- Carries a tool plate along a slide module, passing under a fixed cover. 600 a year.
- Datum: carriage middle; z from the machine plate.
- Tool: face z 75; M6 at x ±36 and ±62, y ±61; 6 mm pins at x 0, y ±61.
- Four guide blocks, 34 wide: tops z 35, centres x ±37.5, y ±38.5, M4 on 26 × 26.
- Nut bracket: top z 58.5, x −72 to −8; M4 at x −63 and −33, pins at x −48, all y ±17. It must settle sideways by 0.25 mm.
- Nut flange: 58 wide, up to z 58, x −8 to 8 with screws. Grease port at x −3, facing +y on a line that rises at 21° from the screw's axis at z 36, for a 6 mm nozzle from the side.
- A bearing housing, 40 wide and up to z 56, enters one end.
- Cover: edges y ±53.5, z 64 to 65; ribs to z 58 at y ±40; underside z 70 at mid-width.
- Four plastic glides under these ribs, at x ±65, y ±40: heads 6 mm across and 1.5 mm high, stems 5 mm long for 3 mm holes.
- A switch flag on each end face: two M3 at y 48.5 and 54.5, z 50.5.
- Channel walls: inside y ±59, top z 51.
- 70 kg, with 175 N m pitch or 153 N m roll; 5.2 kN from end buffers at y ±28, z 54.

The load path runs from the blocks, out between wall and cover, and up to the tool. That shape is constant along the travel, so it is a 144 mm length of 6063-T6 extrusion. The block seats are milled first and the wing tops from them.

The wings are 12 mm wide and start at y 55.5, 2 mm outside the cover. Roll puts about 153 / 0.122 + 687 / 2 = 1.6 kN on one wing. The neck below it is about 8 mm thick, except where screw counterbores and the grease hole cut in, and the lever is only a few millimetres.

A tunnel 43 mm wide with its roof at z 58.5 clears the bearing housing by 2.5 mm above. A pocket between the blocks takes the nut's flange.

One side has a 4 mm lip that squares the carriage to its blocks. The nut bracket's pins enter cross slots with 0.5 mm of sideways freedom, so they carry thrust without forcing the screw. A 7 mm hole through one wing guides the grease nozzle.

The model, in CadQuery:

```python
"""Carriage."""

import math
import cadquery as cq

CARRIAGE_X = 836  # middle of the carriage at the motor end of its stroke
AXIS_Z = 36  # screw and motor
PITCH = {2: 0.4, 3: 0.5, 4: 0.7, 5: 0.8, 6: 1}
CLEARANCE = {2: 2.4, 3: 3.4, 4: 4.5, 5: 5.5, 6: 6.6}
COUNTERBORE = {4: 7.5, 5: 9.5}
SLIP_D = 4.02
HEIGHT = 75
SEAT_Z = 11
LOCATING_D = 6  # H7 dowel holes in the wings, for pins that stand up to 9 proud of the tool plate
PORT_Y = 40
RIB_Z = 58
RAIL_Y = 38.5
BLOCK_W = 34
BLOCK_H = 24
BLOCK_HOLES = 26
BLOCK_PITCH = 75
CARRIAGE_L, CARRIAGE_W, WING_W, WING_Z = 144, 135, 12, 54.5
UNDER_Z, FLANK_Y, GUTTER_Y, GUTTER_Z, BEAD_Z = 46, 57.5, 47, 56, 57.5
NECK_CHAMFER, GUTTER_RAMP = 3, (4, 5)
DECK_Z, BEAD_W = RIB_Z - 3, 1  # room for the cover's sag and bow
HUMP_Y, HUMP_FOOT_Y, HUMP_Z, TUNNEL_Z = 30.5, 34, 65.5, 58.5
BLOCK_PAD_L, LIP_H = 116, 4  # block seats and their reference edge
FLANGE_ROOM_L, FLANGE_ROOM_W, FLANGE_ROOM_R, FLANGE_ROOM_Z = 18, 62, 4, 56.5
INNER_HEAD_Z, OUTER_HEAD_Z, ROOF_HEAD_Z = 60, 50, 63  # each screw clamps more than its diameter
TOOL_ROWS, TOOL_HOLES, TOOL_DEPTH, TOOL_DOWEL_DEPTH = 122, (-62, -36, 36, 62), 12, 9  # M6, and 6 H7 in the middle
GLIDE_X = 65
GLIDE_STEM_D = 3
GLIDE_HOLE_L = 6
NOZZLE_HOLE_D, NOZZLE_HOLE_R = 7, (34, 76)  # through the wing on the +y side to the nut's nipple; its ends, from the screw's axis
NIPPLE_ROOM_L, NIPPLE_ROOM_Y, NIPPLE_ROOM_Z = 10, (18, 37), 52
NOZZLE_WINDOW_Y, NOZZLE_WINDOW_Z = (35, 51), 51  # opens the deck where the nozzle's hole grazes it, so that no feather edge is left
FLANGE_T = 10
NUT_PORT_ANGLE = 21
NUT_BRACKET_L = 64
HANGER_FLOAT = 0.5  # the dowels carry the thrust in cross slots, so the bracket can follow the screw sideways
HANGER_Y = 17
HANGER_X = (9, 39)
HANGER_DOWEL_X = 24
FLAG_Y = 43
FLAG_Z = 50.5
FLAG_HOLES = (-11.5, -5.5)
FLAG_THREAD = 6
BLOCK_TOP_Z = SEAT_Z + BLOCK_H
TUNNEL_Y = RAIL_Y - BLOCK_W / 2
WING_Y = CARRIAGE_W / 2 - WING_W
NUT_BRACKET_X = CARRIAGE_X - CARRIAGE_L / 2
NUT_X = NUT_BRACKET_X + NUT_BRACKET_L
NUT_PORT_X = NUT_X + FLANGE_T / 2 - CARRIAGE_X


def row(middle, pitch, count):
    return [middle + (i - (count - 1) / 2) * pitch for i in range(count)]


def both_sides(xs, y):
    return [(x, side * y) for side in (1, -1) for x in xs]


BLOCK_SCREW_X = [x for middle in row(0, BLOCK_PITCH, 2) for x in row(middle, BLOCK_HOLES, 2)]
INNER_BLOCK_SCREWS = both_sides(BLOCK_SCREW_X, RAIL_Y - BLOCK_HOLES / 2)
OUTER_BLOCK_SCREWS = both_sides(BLOCK_SCREW_X, RAIL_Y + BLOCK_HOLES / 2)
HANGER_HOLES, HANGER_DOWELS = both_sides(HANGER_X, HANGER_Y), both_sides([HANGER_DOWEL_X], HANGER_Y)
ROOF_HOLES, ROOF_DOWELS = ([(x - CARRIAGE_L / 2, y) for x, y in places] for places in (HANGER_HOLES, HANGER_DOWELS))
TOOL_THREADS, TOOL_DOWELS = both_sides(TOOL_HOLES, TOOL_ROWS / 2), both_sides([0], TOOL_ROWS / 2)
FLAG_SCREWS = [(FLAG_Y - y, FLAG_Z) for y in FLAG_HOLES]
GLIDES = both_sides((-GLIDE_X, GLIDE_X), PORT_Y)
ALONG_X = (1, 0, 0)


def outline(corners):
    """A face through corners (u, v), or (u, v, radius) where they are rounded."""
    points = [corner[:2] for corner in corners]
    face = cq.Sketch().polygon(points + points[:1])
    for u, v, *radius in corners:
        if radius:
            face = face.reset().vertices(cq.selectors.NearestToPointSelector((u, v, 0))).fillet(radius[0])
    return face.reset()


def mirrored(half):
    return [(-u, *rest) for u, *rest in reversed(half)]


def level(z):
    return cq.Plane.named("XY", origin=(0, 0, z))


def on_nut_port(x, z, radius):
    """The plane across the nut's grease port, at that radius from a screw axis of height z."""
    way = cq.Vector(0, math.cos(math.radians(NUT_PORT_ANGLE)), math.sin(math.radians(NUT_PORT_ANGLE)))
    return cq.Plane(cq.Vector(x, 0, z) + way * radius, ALONG_X, way)


def holes(plane, places, d, depth):
    return cq.Workplane(plane).pushPoints(places).circle(d / 2).extrude(-depth)


def drilled_depth(size, thread):
    return thread + 3 * PITCH[size]


def tapped_holes(plane, places, size, thread):
    return holes(plane, places, size, thread).union(
        holes(plane, places, size - PITCH[size], drilled_depth(size, thread))
    )


def room(x, y, length, width, bottom, top):
    return (
        cq.Workplane("XY", origin=(x, y, bottom))
        .rect(length, width)
        .extrude(top - bottom)
        .edges("|Z")
        .fillet(FLANGE_ROOM_R)
    )


def carriage_section(stock=0):
    """The extruded saddle; stock lies on the wing tops, the block seats, the reference edge and the tunnel roof."""
    edge_y, seat_z = RAIL_Y + BLOCK_W / 2, BLOCK_TOP_Z - stock
    tunnel = [(TUNNEL_Y, TUNNEL_Z - stock), (TUNNEL_Y, seat_z)]
    plain_seat = [(edge_y, seat_z), (edge_y, UNDER_Z), (FLANK_Y, UNDER_Z + FLANK_Y - edge_y)]
    master_seat = [(edge_y - stock, seat_z), (edge_y - stock, BLOCK_TOP_Z - LIP_H), (FLANK_Y, BLOCK_TOP_Z - LIP_H)]
    wing = [
        (FLANK_Y, WING_Z - NECK_CHAMFER), (FLANK_Y + NECK_CHAMFER, WING_Z), (CARRIAGE_W / 2, WING_Z), (CARRIAGE_W / 2, HEIGHT + stock),
        (WING_Y, HEIGHT + stock), (WING_Y, GUTTER_Z + GUTTER_RAMP[1], 2), (WING_Y - GUTTER_RAMP[0], GUTTER_Z, 2), (GUTTER_Y, GUTTER_Z),
        (GUTTER_Y, BEAD_Z, 0.4), (GUTTER_Y - BEAD_W, BEAD_Z, 0.4), (GUTTER_Y - BEAD_W - BEAD_Z + DECK_Z, DECK_Z, 1),
        (HUMP_FOOT_Y, DECK_Z, 1), (HUMP_Y, HUMP_Z, 1),
    ]
    return outline(tunnel + master_seat + wing + mirrored(tunnel + plain_seat + wing))


carriage = cq.Workplane("YZ").placeSketch(carriage_section()).extrude(CARRIAGE_L / 2, both=True)

overhang = (CARRIAGE_L - BLOCK_PAD_L) / 2
carriage = carriage.cut(
    cq.Workplane("XY")
    .pushPoints([(x, 0) for x in row(0, CARRIAGE_L - overhang, 2)])
    .rect(overhang, CARRIAGE_W)
    .extrude(UNDER_Z)
)

# room for the nut's flange
carriage = carriage.cut(room(0, 0, FLANGE_ROOM_L, FLANGE_ROOM_W, 0, FLANGE_ROOM_Z))
# room for its nipple
carriage = carriage.cut(
    room(NUT_PORT_X, sum(NIPPLE_ROOM_Y) / 2, NIPPLE_ROOM_L, NIPPLE_ROOM_Y[1] - NIPPLE_ROOM_Y[0], 0, NIPPLE_ROOM_Z)
)
# window over the nozzle's way
carriage = carriage.cut(
    room(NUT_PORT_X, sum(NOZZLE_WINDOW_Y) / 2, NIPPLE_ROOM_L, NOZZLE_WINDOW_Y[1] - NOZZLE_WINDOW_Y[0], NOZZLE_WINDOW_Z, HUMP_Z)
)
carriage = carriage.cut(
    holes(on_nut_port(NUT_PORT_X, AXIS_Z, NOZZLE_HOLE_R[1]), [(0, 0)], NOZZLE_HOLE_D, NOZZLE_HOLE_R[1] - NOZZLE_HOLE_R[0])
)

carriage = carriage.cut(holes(level(DECK_Z), GLIDES, GLIDE_STEM_D, GLIDE_HOLE_L))
carriage = carriage.cut(tapped_holes(level(HEIGHT), TOOL_THREADS, 6, TOOL_DEPTH))
carriage = carriage.cut(holes(level(HEIGHT), TOOL_DOWELS, LOCATING_D, TOOL_DOWEL_DEPTH))

for places, head_z in ((INNER_BLOCK_SCREWS, INNER_HEAD_Z), (OUTER_BLOCK_SCREWS, OUTER_HEAD_Z), (ROOF_HOLES, ROOF_HEAD_Z)):
    carriage = carriage.cut(holes(level(HUMP_Z), places, CLEARANCE[4], HUMP_Z - BLOCK_TOP_Z))
    carriage = carriage.cut(holes(level(HUMP_Z), places, COUNTERBORE[4], HUMP_Z - head_z))

carriage = carriage.cut(
    cq.Workplane(level(TUNNEL_Z))
    .pushPoints(ROOF_DOWELS)
    .slot2D(HANGER_FLOAT + SLIP_D, SLIP_D, 90)
    .extrude(HUMP_Z - TUNNEL_Z)
)

flag_threads = tapped_holes(cq.Plane.named("YZ", origin=(CARRIAGE_L / 2, 0, 0)), FLAG_SCREWS, 3, FLAG_THREAD)
carriage = carriage.cut(flag_threads).cut(flag_threads.mirror("YZ"))

result = carriage
```
